Two flanged 5 × 13 × 4 mm bearings are pressed into a thigh's hip boss, one from each side, in a through seat of 12.99 mm. The gap between them is nominally 6 mm, but differs a little from boss to boss. Design what goes between their inner rings.

Later, a 4.992 mm axle with a 0.3 mm chamfer is pushed through blind, and a screw clamps both inner rings axially with up to 2 kN. The pair should then keep about 0.07 mm of end play. The inner rings are 7.6 mm outside, and nothing may touch the outer rings, which swing with the thigh. Nobody can reach the piece once the second bearing is in. We build four of these hips a year.

A plain sleeve would carry the clamp, but it would drop to the bottom of the seat and block the axle. So the spacer is a sleeve with a rim.

- **Sleeve:** bore 5.1 mm, outside 7 mm, so its ends bear on the inner rings only. Its section is 18 mm², or 111 MPa at 2 kN, which 6061-T6 carries.
- **Rim:** 12.6 mm across and 2 mm wide, at mid-length. It can sag only 0.2 mm in the seat, and the axle's 0.3 mm chamfer picks it up. It stays 2 mm away from each outer ring.

The length is 6 mm nominal. With so few a year, each is turned slightly long, then faced to its own measured boss within 0.02 mm. That sets the end play without selecting bearings.

The model, in build123d:

```python
"""Hip spacer."""

from build123d import *

BEARINGS = {  # bore, outside, width, flange's diameter and thickness
    "Pivot": (3, 8, 4, 9.5, 0.9),  # F693, static rating 180 N
    "Knee": (3, 10, 4, 11.5, 1),  # F623, 220 N
    "Hip": (5, 13, 4, 15, 1),  # F695, 430 N
    "Input": (4, 9, 4, 10.3, 1),  # F684
    "Output": (10, 19, 5, 21, 1),  # F6800, 840 N
    "Cup": (15, 21, 4, 0, 0),  # 6702, 580 N
    "Stub": (8, 14, 4, 0, 0),  # MR148, 385 N
    "Trunnion": (15, 21, 4, 0, 0)}  # 6702
BORE, OUTSIDE, WIDTH, _, FLANGE = (dict(zip(BEARINGS, column)) for column in zip(*BEARINGS.values()))
EYE_SPACERS = {"Pivot": 1, "Knee": 6, "Hip": 6}  # between the inner rings of a pair; each is faced to its own eye within 0.02, and the pair has 0.07 of end play
EYE_WALL, EYE_PLAY, EYE_RIM, EYE_RELIEF = 1, 0.4, 2, 0.2  # a spacer's wall; its rim's play in the seat, greatest width, and least distance from the outer rings
SLOT_PLAY = 0.1
UP = (Align.CENTER, Align.CENTER, Align.MIN)


def spacer_sizes(kind):
    """An eye's spacer: bore, diameter of the ends, diameter of the rim, and how far the rim stands back from each end."""
    return BORE[kind] + SLOT_PLAY, BORE[kind] + 2 * EYE_WALL, OUTSIDE[kind] - EYE_PLAY, max((EYE_SPACERS[kind] - EYE_RIM) / 2, EYE_RELIEF)


kind = "Hip"

bore, ends, rim, relief = spacer_sizes(kind)
with BuildPart() as spacer:
    Cylinder(ends / 2, EYE_SPACERS[kind], align=UP)
    with Locations((0, 0, relief)):
        Cylinder(rim / 2, EYE_SPACERS[kind] - 2 * relief, align=UP)
    Hole(bore / 2)

result = spacer.part
```
